The right flank of our racing quadcopter is open between frame and deck, where leads of up to 1.7 mm climb to the power board. Design a light cover that shields them and looks sharp-edged. It must come off with a small screwdriver.

Take x from the centreline (this side is negative), y from the craft's centre to the tail, and z from the floor. The frame offers a flat seat at x = −29, with a hole for a 2 mm screw at y 19.8, z 31.5, driven from the side. The deck's underside is at z = 71.5, and a 2 mm screw comes down through it at (−15.6, 25). The power board lies at z 54 to 55.6 and reaches x = −25, save for a notch that cuts its edge back to x = −21.2 from y −6.4 to 0 and runs out at y 4.5. The rear arm's plate, at z 37.5 to 40, has a corner at (−34.9, 24.2). The leads stay within x = −31.

Rotors of 142 mm turn about (−88.4, ±88.4) at z 57 to 64; stay 5 mm clear of them. Expect knocks in crashes, and −10 to 40 °C. The yearly need is 12,000.

Crash knocks in the cold ask for a tough plastic, and a faceted shell with two screw points is a natural moulding, so I choose PC-ABS with walls of about 1.4 mm, measured square to each facet. An inside offset level, by the same amounts at every height, would leave the facets above the power board only about 1 mm thick, and 0.6 mm at the rear corner by the board, which juts out farthest and takes the first knock. Beside the board and below it, the outer facet would also thin toward its rear edge, to about 1 mm, because the inside's rear corner is shifted forward as well as inward. So each corner of the inside has its own shift at each height: at the rear corner by the board's top, it lies 3 mm inward and 1.8 mm forward of the outside.

The shell is open toward the craft. It's widest at the power board, reaching x = −35.2, which leaves room for the leads outside the board's edge. From there it narrows down to the frame's seat and up to the deck. Its nearest corner stays more than 9 mm from the rear rotor's disc.

At the bottom, a round post of 5.2 mm stands on the frame's seat. Its screw's head sits in a 4.2 mm well and bears on 1.3 mm of plastic; the well is about 1.1 mm deep and the head 1.65 mm high, so it stands about 0.5 mm proud. At the top, a lug inside the shell lies under the deck and has a 1.6 mm hole in which the screw forms its own thread. Both are trimmed to the inside of the shell, so nothing breaks the facets except the well.

The model, in build123d:

```python
"""Side cover right."""

from math import radians, sin, tan
from build123d import *

CUT = Mode.SUBTRACT
ARC = "arc"
FLANK = Plane.YZ  # sketches in y, z
DRAFT = 1.0
PILOT, CLEAR = 1.6, 2.3  # holes for 2 mm thread-forming screws
BOARD_Z = 54
DECK_Z = 71.5
BOARD_T = 1.6
BOARD_TOP = BOARD_Z + BOARD_T
DECK_COVER_SCREW = (15.6, 25)
COVER_SCREW_Y, COVER_SCREW_Z, COVER_SEAT_X = 19.8, 31.5, 29
COVER = ((26, 30.9, 16.2, 31.5, 23, 28.6, 29.2), (BOARD_Z, 25.9, -5, 35.2, 27, 22.2, 32.4), (BOARD_TOP, 25.9, -5, 35.2, 27, 22.2, 32.4), (DECK_Z, 18.9, 2, 18.6, 46, 16.2, 15.9))
# Level shifts of the room's corners in the same rows, for each mm of wall square to the facets: front x, y, rear x, y
COVER_ROOM = ((0.91, 1.15, 1.2, 0.9), (0.7, 1.2, 1.31, 0.9), (0.88, 1.05, 2.12, 1.3), (1.1, 1.01, 1.43, 1.36))


def outline(corners, plane=Plane.XY, lift=0):
    """A face on a plane from its corners: (u, v), (u, v, radius), or (u, v, ARC) for an arc between its neighbours."""
    spots, runs = [Vector(c[0], c[1], lift) for c in corners], []
    for k, corner in enumerate(corners):
        here = spots[k]
        if len(corner) < 3 or not corner[2]:
            runs.append([here])
            continue
        if corner[2] == ARC:
            runs.append([spots[k - 1], here, spots[(k + 1) % len(spots)]])
            continue
        back, on = (spots[k - 1] - here).normalized(), (spots[(k + 1) % len(spots)] - here).normalized()
        half = radians(back.get_angle(on)) / 2
        run = corner[2] / tan(half)
        runs.append([here + back * run, here + (back + on).normalized() * corner[2] * (1 / sin(half) - 1), here + on * run])
    edges = []
    for run, after in zip(runs, runs[1:] + runs[:1]):
        if len(run) == 3:
            edges.append(Edge.make_three_point_arc(*run))
        if (after[0] - run[-1]).length > 1e-5:
            edges.append(Edge.make_line(run[-1], after[0]))
    face = Face(Wire(edges))
    return (face if face.normal_at().Z > 0 else -face).moved(plane.location)


def inset(corners, by):
    """The same corners with every side moved inward."""
    sense = 1 if sum(a[0] * b[1] - b[0] * a[1] for a, b in zip(corners, [*corners[1:], corners[0]])) > 0 else -1
    spots, out = [Vector(c[0], c[1]) for c in corners], []
    for k, corner in enumerate(corners):
        a, b = (spots[k] - spots[k - 1]).normalized(), (spots[(k + 1) % len(spots)] - spots[k]).normalized()
        moved = spots[k] + Vector(-a.Y - b.Y, a.X + b.X) * (sense * by / (1 + a.dot(b)))
        radius = corner[2] if len(corner) > 2 else 0
        out.append((moved.X, moved.Y, radius and max(radius - (by if a.cross(b).Z * sense > 0 else -by), 0.3)))
    return out


def oblong(x0, x1, y0, y1, radius=0):
    return [(x0, y0, radius), (x1, y0, radius), (x1, y1, radius), (x0, y1, radius)]


def block(corners, start, end, draft=DRAFT, plane=Plane.XY, mode=Mode.ADD):
    """An extrusion of true size at start that narrows toward end by its draft."""
    if not draft:
        return extrude(outline(corners, plane, start), end - start, dir=plane.z_dir, mode=mode)
    return loft([outline(corners, plane, start), outline(inset(corners, abs(end - start) * tan(radians(draft))), plane, end)], ruled=True, mode=mode)


def posts(spots, d, start, end, draft=DRAFT, plane=Plane.XY, mode=Mode.ADD):
    """Round bosses or pins of true size at start."""
    r, tip = d / 2, d / 2 - abs(end - start) * tan(radians(draft))
    seats = [Plane(plane.from_local_coords((u, v, start)), z_dir=plane.z_dir * (1 if end > start else -1)) for u, v in spots]
    return add([Solid.make_cone(r, tip, abs(end - start), at) if draft else Solid.make_cylinder(r, abs(end - start), at) for at in seats], mode=mode)


def holes(spots, d, start, end, plane=Plane.XY, draft=0):
    return posts(spots, d, start, end, draft, plane, CUT)


def cover_body(skin=0, past=0):
    """The side cover's solid, or the room about a skin inside it, measured square to the facets."""
    rows = [[(rim0 - past, y0 - 0.25 + skin * v0), (x0 - skin * u0, y0 + skin * v0), (x1 - skin * u1, y1 - skin * v1), (rim1 - past, y1 + 0.25 - skin * v1)]
            for (_, x0, y0, x1, y1, rim0, rim1), (u0, v0, u1, v1) in zip(COVER, COVER_ROOM)]
    return Solid.make_loft([Wire.make_polygon([(x, y, row[0]) for x, y in corners]) for corners, row in zip(rows, COVER)], ruled=True)


def make_side_cover_left():
    x, y = DECK_COVER_SCREW
    seat = [(COVER_SCREW_Y, COVER_SCREW_Z)]
    with BuildPart() as lugs:
        block(oblong(y - 2.6, y + 2.6, DECK_Z - 4.4, DECK_Z + 0.2), 24, x - 2.4, 0.6, FLANK)
        posts(seat, 5.2, 34, COVER_SEAT_X, plane=FLANK)
        add(cover_body(0.5, 12), mode=Mode.INTERSECT)
    with BuildPart() as cover:
        add(cover_body())
        add(cover_body(1.4, 1.5), mode=CUT)
        add(lugs.part)
        holes(seat, CLEAR, COVER_SEAT_X - 1, 34, FLANK)
        holes(seat, 4.2, COVER_SEAT_X + 1.3, 34, FLANK)
        holes([DECK_COVER_SCREW], PILOT, DECK_Z, DECK_Z - 4.6)
    return cover.part


piece = make_side_cover_left()

with BuildPart() as part:
    add(piece.mirror(Plane.YZ))

result = part.part
```
